Each large coupling of our robot arm is closed by a split clamp, two half rings with a 2.5 mm gap between their ends. Dust and splashes must not get past the clamp's side faces. Design the seal for them.

A side face reaches from radius 45 to 56.7 mm. A flat shoulder stands 1.05 mm from it. At some couplings that shoulder turns against the clamp, greased, at up to 30 rpm. A rubber cover ring is stretched over the clamp's outside.

The halves come off separately in service, so each must carry its own seals. Both sides of both halves need one, and together they must close the full circle, across the gaps too. With five such couplings in an arm, that makes 100,000 seals a year.

Soft foam fills a 1.05 mm gap without pushing the clamp aside. Its cells must be closed, or it would soak up splashes and pass them on. I take it 1.5 mm thick, squeezed by three tenths, with adhesive on one face so that it stays on its half.

The strip is 4 mm wide and its outer edge lies at radius 56.7 mm, level with the clamp, so it reaches out to the cover ring. A narrow strip also drags less where the shoulder turns.

Each seal is half a ring, with both ends cut at 45° and parallel. Two equal pieces therefore close a circle with slanted joints, which leave no straight way in. Stuck on a few degrees round from the clamp's ends, each bridges one gap. The end that reaches across lies on the other half, so its bare adhesive is dusted with talc before the clamp is closed; otherwise it would stick there too, and tear when the halves come off. The same piece, turned over, serves the other side.

A flat outline in foam sheet suits a steel-rule die, which is cheap and quick enough for 100,000 a year.

CAD program (build123d, mm):

```python
"""Large clamp seal. The origin is on the coupling's axis; the face at z = 0 is glued to the clamp."""

import math
from build123d import *

class Large:
    """Sizes of the arm's large joints, in their own axes. The seal uses only r, the outer radius of the coupling."""

    name, r, blend = "Large", 58, 6
    out, port, ring_w = 65, 73, 13  # to the middle of the two couplings; width of their flat rings
    mouth = -out + 7.4
    rim, slope = 41, 18  # the sloping seat of the cap
    cap_top, cap_crown, cap_tilt, cap_edge, cap_draft, cap_wall = 67.5, 1.5, 5, 8, 3, 2.2
    post_r, posts, high_posts = 50, (45, 135, 225, 315), (45, 315)  # cap screws, and the standoffs under them
    # Size 25 strain wave gear with its crossed roller bearing
    face, seat, gear_r, gear_w, brim_t = -55, -23.5, 55, 21, 3
    spline_r, spline_w, teeth_r, race_r, roller = 42.5, 10, 32, 44, 4
    gear_m, gear_screw, gear_screw_r, gear_screws = 4, 30, 51, range(15, 360, 30)
    out_m, out_screw, out_screw_r, out_screws = 4, 25, 37.5, 12
    brim_ring, spline_ring = 92, 66  # bores of the O-rings that shut its grease in
    cam_m, cam_screw, cam_screw_r, cam_screws, cam_web = 3, 8, 14.5, 4, 3
    # Motor, shaft and bearings
    stator_r, stack, stack_z, winding, stator_rim, gap_r, rotor_r = 42.5, 23, -11, 5.5, 2.2, 31.5, 25.5
    shaft_r, shaft_z, shaft_bore, tail_r = 17.5, -44, 11.5, 15
    bearing_r, bearing_w, bearing_z, seal_r, seal_w = 23.5, 7, -22, 23.5, 7
    preload_t, preload_h, preload_free = 0.6, 2.2, 3.6
    keeper_t, keeper_groove, keeper_b, hub_z = 1.5, 24.1, 2.3, 15
    hub_r, wall, tube_r, tube_bore, tail_w, disc_t = 27, 3.5, 8.5, 7, 4, 5
    plate_z, plate_screws, notch_x, notch_w = 19, (75, 165, 195, 285), 33, 26
    # Brake, encoders and board
    pin_r, pin_angle, star_root, clutch_r = 32, 180, 18, 21
    clutch_t, clutch_free = 0.45, 2.8  # 87 N/mm over 1.5: the star slips at 152 N m of the joint, 130 to 174 over the facings' range of friction
    clip_t, clip_groove, clip_lug, clip_b = 1.5, 14.3, 5, 3.5
    code_r, board_r, board_notch_x, board_notch_w, slot_angle, slot_w = 21, 53, 44, 22, 60, 4.5
    # Plugs, wire loops and motor leads
    plug_x, plug_y, motor_plug_x = 38, 17, 32
    loop_z, hub_loop, port_loop, motor_lead, motor_gauge, motor_amps = 62, 55, 50, 70, 18, 8
    fused_plug, fused_loop = (-13, 34), 48
    coil_r, coil_x = (31, 25), (62, 63)
    rated, peak = 108, 150  # N m at the output


CLAMP_IN = 1.3
FOAM_T = 1.5
FOAM_W = 4
FOAM_SCARF = 45


def tan(angle):
    return math.tan(math.radians(angle))


r = Large.r

middle, slant = r - CLAMP_IN - FOAM_W / 2, FOAM_W * tan(FOAM_SCARF)
ends = [(-middle - FOAM_W, -slant), (FOAM_W - middle, slant), (middle - FOAM_W, -slant), (middle + FOAM_W, slant)]
with BuildPart() as seal:
    with BuildSketch():
        Circle(r - CLAMP_IN)
        Circle(r - CLAMP_IN - FOAM_W, mode=Mode.SUBTRACT)
        Polygon(*ends, (r, r), (-r, r), align=None, mode=Mode.INTERSECT)
    extrude(amount=FOAM_T)

result = seal.part
```
